- Carries one geared rotor of a small indoor quadcopter and is its foot there. 1,200 a year.
- Datum: rotor axis, floor z = 0, +x away from the body; sizes in mm.
- Motor: 8.5 x 23 can, axis x = -10.35 (±0.1), front face z = 16.4, shaft down. It needs cooling air.
- Pinion, 3.75 across, z 10.5 to 14.4; it enters with the motor from above.
- Gear on the rotor axis: 18.1 across, z 11.8 to 13.8.
- Two bushes, 4 across and 2 long, on the rotor axis: outer faces z = 15 and 38.
- Blades sweep above z = 47.
- Arm side: a 4 mm tube along x at z = 26.5, ending at x = -17; it must not come out. A spacer ends at x = -32.5. A 1.5 mm cross pin lies along y at x = -29.25.
- Motor leads run back above the tube.
- Loads: 15 N up on the foot in a hard landing; 0.54 N rotor lift.

Motor and bushes must hold their centres to 0.1 mm in every piece. At 1,200 a year, moulding in ABS does that without reaming each one.

Small ribs take up tolerance: four at 8.4 mm grip the motor, and four at 3.94 mm grip each bush. A web joins motor tube and rotor column, and two side windows cool the motor. A 4.2 mm hole in the motor's floor lets the pinion through.

A 28 mm ring surrounds the gears; its inner radius of 12.7 mm clears the pinion's 12.2. Three spokes tie it to the column, 0.6 mm above the gear. The foot is one curved panel, about a quarter of the ring, on the outer side.

The tube's socket is 15.5 mm deep and widens from 4.1 to 4.4 mm with its draft, which leaves room for glue. A trough on top guides the leads. Draft is 0.6°, and slides form the flanks and both ends.

The model, in CadQuery:

```python
"""Pod."""

import math
import cadquery as cq

ROTOR_RADIUS = 155
ARM_TIP = 114
STUB_Z = 26.5
STUB_D = 4
STUB_FROM = 103
STUB_L = 35
SLEEVE_L = 8.5
SLEEVE_W = 6.4
MODULE = 0.3
PINION_TEETH = 10
GEAR_TEETH = 59
CENTRES = MODULE * (PINION_TEETH + GEAR_TEETH) / 2
DRAFT = 0.6
RING_D, RING_WALL, RING_Z, RING_TOP, RING_BEVEL = 28, 1.3, 12, 15, 0.3
LEG_ANGLE, LEG_FLARE, LEG_SILL, LEG_WINDOW_TOP, LEG_WINDOW_Y = 42, 3, 2, 10.8, (0.8, 7)
COLUMN_TOP, COLUMN_D, COLUMN_FOOT_D, COLUMN_STEP_Z, FLANGE_D, FLANGE_H = 38, 8, 6.8, 27, 9.2, 2
COLUMN_BORE, BUSH_SEAT, BUSH_RIB_D, BUSH_RIB_W = 3.4, 4.06, 3.94, 0.5
TUBE_D, TUBE_TOP, TUBE_BORE, TUBE_WINDOW_W, TUBE_WINDOW_Z, WEB_W = 11, 39, 8.66, 5, (18, 35), 2.6
MOTOR_Z, MOTOR_SEAT, MOTOR_RIB_W, MOTOR_RIB_L, FLOOR_HOLE = 16.4, 8.4, 0.7, 16, 4.2
SPOKE_UNDER, SPOKE_KNEE = 14.4, 9.6  # the spokes clear the gear by 0.6
DECK_W, DECK_T, GLUE_HOLE = 8.6, 1.4, 1.4
GUSSET_TOP, GUSSET_T, PIP_D, PIP_Z, PIP_REACH = 23, 1.3, 3, 23.5, 5.2
SOCKET_END = ARM_TIP + SLEEVE_L - ROTOR_RADIUS
SOCKET_W, SOCKET_H, COLLAR_L, SOCKET_WINDOW_L, CHANNEL_W, CHANNEL_RISE = 7.6, 6.8, 6.5, 9, 4.8, 1.4
SOCKET_FLOOR, SOCKET_BORE = STUB_FROM + STUB_L - ROTOR_RADIUS, 4.1
KNEE_L, KNEE_W, KNEE_SLOT_Z = 4.6, 3, (18, 20.8)
PIN_HOLE = 1.55
PIN_X = SOCKET_END + COLLAR_L / 2
BUSH_L = 2
SLOPE = math.tan(math.radians(DRAFT))


def polar(radius, angle):
    return radius * math.cos(math.radians(angle)), radius * math.sin(math.radians(angle))


def turned(*profile):
    """A body of revolution about z through the points (radius, z)."""
    return cq.Workplane("XZ").polyline(profile).close().revolve(360, (0, 0, 0), (0, 1, 0))


def motor_pocket(top):
    """The motor's room from its floor to top, less four crush ribs that grip the can."""
    rib = (
        cq.Workplane("XZ")
        .polyline([(-MOTOR_RIB_W / 2, 0), (MOTOR_RIB_W / 2, 0), (MOTOR_RIB_W / 2 - SLOPE * MOTOR_RIB_L, MOTOR_RIB_L), (SLOPE * MOTOR_RIB_L - MOTOR_RIB_W / 2, MOTOR_RIB_L)])
        .close()
        .extrude(TUBE_D / 2, both=True)
    )
    ribs = (
        rib.rotate((0, 0, 0), (0, 0, 1), 45)
        .union(rib.rotate((0, 0, 0), (0, 0, 1), -45))
        .cut(turned((0, 0), (MOTOR_SEAT / 2, 0), (MOTOR_SEAT / 2, MOTOR_RIB_L - 1.5), (TUBE_BORE / 2 + 0.3, MOTOR_RIB_L - 0.2), (TUBE_BORE / 2 + 0.3, MOTOR_RIB_L), (0, MOTOR_RIB_L)))
    )
    height = top - MOTOR_Z
    pocket = turned((0, 0), (TUBE_BORE / 2, 0), (TUBE_BORE / 2 + SLOPE * height, height), (0, height))
    return pocket.cut(ribs).translate((-CENTRES, 0, MOTOR_Z))


def floor_hole():
    """The pinion's way through the floor of the motor's pocket."""
    low = RING_TOP - 1
    return turned((0, low), (FLOOR_HOLE / 2 + 0.1, low), (FLOOR_HOLE / 2, MOTOR_Z), (0, MOTOR_Z)).translate((-CENTRES, 0, 0))


def column_bore(way):
    """A bush seat with four crush ribs, and half of the bore behind it: the upper for way = 1, the lower for -1."""
    middle = (RING_TOP + COLUMN_TOP) / 2
    end = COLUMN_TOP if way > 0 else RING_TOP
    seat = end - way * BUSH_L
    plane = cq.Workplane("XY", origin=(0, 0, seat))
    rib = plane.rect(COLUMN_FOOT_D, BUSH_RIB_W).extrude(way * (BUSH_L - 0.4))
    ribs = (
        rib.rotate((0, 0, 0), (0, 0, 1), 45)
        .union(rib.rotate((0, 0, 0), (0, 0, 1), -45))
        .cut(cq.Workplane("XY", origin=(0, 0, seat)).circle(BUSH_RIB_D / 2).extrude(way * BUSH_L))
    )
    bore = turned((0, middle), (COLUMN_BORE / 2 - SLOPE * abs(seat - middle), middle), (COLUMN_BORE / 2, seat), (BUSH_SEAT / 2, seat),
                  (BUSH_SEAT / 2 + 2 * SLOPE * BUSH_L, end - way * 0.3), (BUSH_SEAT / 2 + 0.3, end), (0, end))
    return bore.cut(ribs)


def ring_room(low):
    """The drafted room inside the ring and the leg, from low up."""
    radius = RING_D / 2 - RING_WALL
    return turned((0, low), (radius + SLOPE * (RING_Z - low), low), (radius - SLOPE * (RING_TOP - RING_Z), RING_TOP), (0, RING_TOP))


def socket_bore():
    """The stub's drafted seat, which leaves room for its glue."""
    depth = SOCKET_FLOOR - SOCKET_END
    mouth = SOCKET_BORE / 2 + SLOPE * depth
    start, along = cq.Vector(SOCKET_END, 0, STUB_Z), cq.Vector(1, 0, 0)
    seat = cq.Solid.makeCone(mouth, SOCKET_BORE / 2, depth, start, along)
    bevel = cq.Solid.makeCone(mouth + 0.3, mouth - 0.1, 0.4, start, along)
    return cq.Workplane(obj=seat).union(cq.Workplane(obj=bevel))


def lead_channel(top):
    """The trough on the socket, from its floor to top, and the hole in it by which the stub is glued."""
    near, far = SOCKET_END - 2, -CENTRES - TUBE_D / 2 - 1
    floor = STUB_Z + SLEEVE_W / 2
    low = floor - (SLEEVE_W - STUB_D) / 2 - 0.3
    channel = (
        cq.Workplane("XY", origin=((near + far) / 2, 0, floor))
        .placeSketch(cq.Sketch().rect(far - near, CHANNEL_W).vertices().fillet(1))
        .extrude(top - floor, taper=-1)
    )
    glue_hole = turned((0, low), (GLUE_HOLE / 2 - 0.05, low), (GLUE_HOLE / 2, floor), (0, floor))
    return channel.union(glue_hole.translate((PIN_X, 0, 0)))


outer, inner = RING_D / 2, RING_D / 2 - RING_WALL
tube_x = -CENTRES - TUBE_D / 2
edge = polar(outer, LEG_ANGLE)[0]
side_views = []
for y in (0, outer + 1):
    under, end = RING_Z + RING_BEVEL * y / outer, edge - 1 + RING_BEVEL * y / outer
    side_view = cq.Wire.makePolygon(
        [cq.Vector(x, y, z) for x, z in ((-outer - 1, -1), (end + 0.6, -1), (end, under), (-outer - 1, under))], close=True
    )
    corner = max(side_view.Vertices(), key=lambda v: v.X + v.Z)
    side_views.append(side_view.fillet2D(LEG_FLARE, [corner]))
beside_leg = cq.Workplane(obj=cq.Solid.makeLoft(side_views)).mirror("XZ", union=True)

# Landing ring, and the leg that is left of its skirt, with two windows
pod = turned((inner - 1, 0), (outer, 0), (outer, RING_TOP - RING_BEVEL), (inner - 0.1, RING_TOP), (inner - 1, RING_TOP))
# The ring's bevel is filled where the motor tube stands on it
bevel_z = RING_TOP - 2 * RING_BEVEL
pod = pod.union(
    cq.Workplane("XY", origin=(0, 0, bevel_z))
    .circle(outer)
    .extrude(2 * RING_BEVEL)
    .intersect(cq.Workplane("XY", origin=(-CENTRES, 0, bevel_z)).circle(TUBE_D / 2).extrude(2 * RING_BEVEL))
)
pod = pod.cut(ring_room(-1)).cut(beside_leg)
pod = pod.cut(
    cq.Workplane("YZ")
    .pushPoints([(side * sum(LEG_WINDOW_Y) / 2, (LEG_SILL + LEG_WINDOW_TOP) / 2) for side in (-1, 1)])
    .rect(LEG_WINDOW_Y[1] - LEG_WINDOW_Y[0], LEG_WINDOW_TOP - LEG_SILL)
    .extrude(outer + 1)
    .edges("|X")
    .fillet(0.8)
)

# Rotor column, motor tube and the web between them
pod = pod.union(
    turned((0, RING_TOP), (COLUMN_FOOT_D / 2, RING_TOP), (COLUMN_FOOT_D / 2, COLUMN_STEP_Z - 1), (COLUMN_D / 2, COLUMN_STEP_Z), (COLUMN_D / 2, COLUMN_TOP - FLANGE_H - 0.4),
           (FLANGE_D / 2, COLUMN_TOP - FLANGE_H), (FLANGE_D / 2, COLUMN_TOP - 0.3), (FLANGE_D / 2 - 0.3, COLUMN_TOP), (0, COLUMN_TOP))
)
pod = pod.union(cq.Workplane("XY", origin=(-CENTRES, 0, RING_TOP)).circle(TUBE_D / 2).extrude(TUBE_TOP - RING_TOP))
pod = pod.union(
    cq.Workplane("XY", origin=(-CENTRES / 2, 0, RING_TOP)).rect(CENTRES, WEB_W).extrude(COLUMN_TOP - RING_TOP)
)
# Deck between the column's flange and the motor tube
pod = pod.union(
    cq.Workplane("YZ")
    .polyline([(0, COLUMN_TOP - DECK_T - 0.2), (DECK_W / 2, COLUMN_TOP - DECK_T), (DECK_W / 2, COLUMN_TOP),
               (-DECK_W / 2, COLUMN_TOP), (-DECK_W / 2, COLUMN_TOP - DECK_T)])
    .close()
    .extrude(-CENTRES)
)
# Three spokes, which thin toward the ring, and a pip over each side spoke
spoke = (
    cq.Workplane("XZ")
    .polyline([(2.5, RING_TOP), (3.5, RING_TOP), (4.5, SPOKE_UNDER), (SPOKE_KNEE, SPOKE_UNDER), (SPOKE_KNEE + 1.2, RING_Z + 1), (inner + 0.3, RING_Z + 0.6),
               (inner + 0.3, RING_TOP - RING_BEVEL), (inner - 0.4, RING_TOP + 1), (2.5, GUSSET_TOP)])
    .close()
    .extrude(GUSSET_T, both=True)
    .intersect(
        cq.Workplane("XY")
        .polyline([(0, -GUSSET_T / 2 - 0.1), (outer, -GUSSET_T / 2 + 0.1), (outer, GUSSET_T / 2 - 0.1), (0, GUSSET_T / 2 + 0.1)])
        .close()
        .extrude(COLUMN_TOP)
    )
)
for angle in (-90, 0, 90):
    pod = pod.union(spoke.rotate((0, 0, 0), (0, 0, 1), angle))
pod = pod.union(cq.Workplane("XZ", origin=(0, 0, PIP_Z)).circle(PIP_D / 2).extrude(PIP_REACH, both=True))

# Socket for the stub, and the slotted knee under it
low, high, half = STUB_Z - SOCKET_H / 2, STUB_Z + SOCKET_H / 2 + CHANNEL_RISE, SOCKET_W / 2
pod = pod.union(
    cq.Workplane("YZ", origin=(SOCKET_END, 0, 0))
    .polyline([(0, low - 0.1), (half, low), (half, high), (0, high + 0.1), (-half, high), (-half, low)])
    .close()
    .extrude(-CENTRES - 3.5 - SOCKET_END)
    .edges("|X")
    .edges("not(<Z or >Z)")
    .fillet(0.7)
)
pod = pod.union(
    cq.Workplane("XZ")
    .polyline([(tube_x - KNEE_L, low + 0.5), (tube_x - KNEE_L, RING_TOP + 1.5), (tube_x - 1, RING_TOP), (tube_x + 1, RING_TOP), (tube_x + 1, low + 0.5)])
    .close()
    .pushPoints([(tube_x - KNEE_L / 2 + 0.3, z) for z in KNEE_SLOT_Z])
    .slot2D(KNEE_L - 1.8, 1.3)
    .extrude(KNEE_W / 2, both=True)
)
for cutter in (motor_pocket(TUBE_TOP), floor_hole(), column_bore(1), column_bore(-1), socket_bore(), lead_channel(TUBE_TOP)):
    pod = pod.cut(cutter)

# Windows on the motor and on the stub, and the cross pin's hole
pod = pod.cut(
    cq.Workplane("XZ", origin=(-CENTRES, 0, sum(TUBE_WINDOW_Z) / 2))
    .rect(TUBE_WINDOW_W, TUBE_WINDOW_Z[1] - TUBE_WINDOW_Z[0])
    .extrude(TUBE_D, both=True)
    .edges("|Y")
    .fillet(0.6)
)
pod = pod.cut(cq.Workplane("XZ", origin=(PIN_X, 0, STUB_Z)).circle(PIN_HOLE / 2).extrude(TUBE_D, both=True))
for side in (-1, 1):
    pod = pod.cut(
        cq.Workplane("YZ", origin=(SOCKET_END + COLLAR_L, 0, 0))
        .polyline([(side, STUB_Z - 1.5), (side * (half + 0.2), STUB_Z - 2.4), (side * (half + 0.2), STUB_Z + 2.4), (side, STUB_Z + 1.5)])
        .close()
        .extrude(SOCKET_WINDOW_L)
    )

result = pod
```
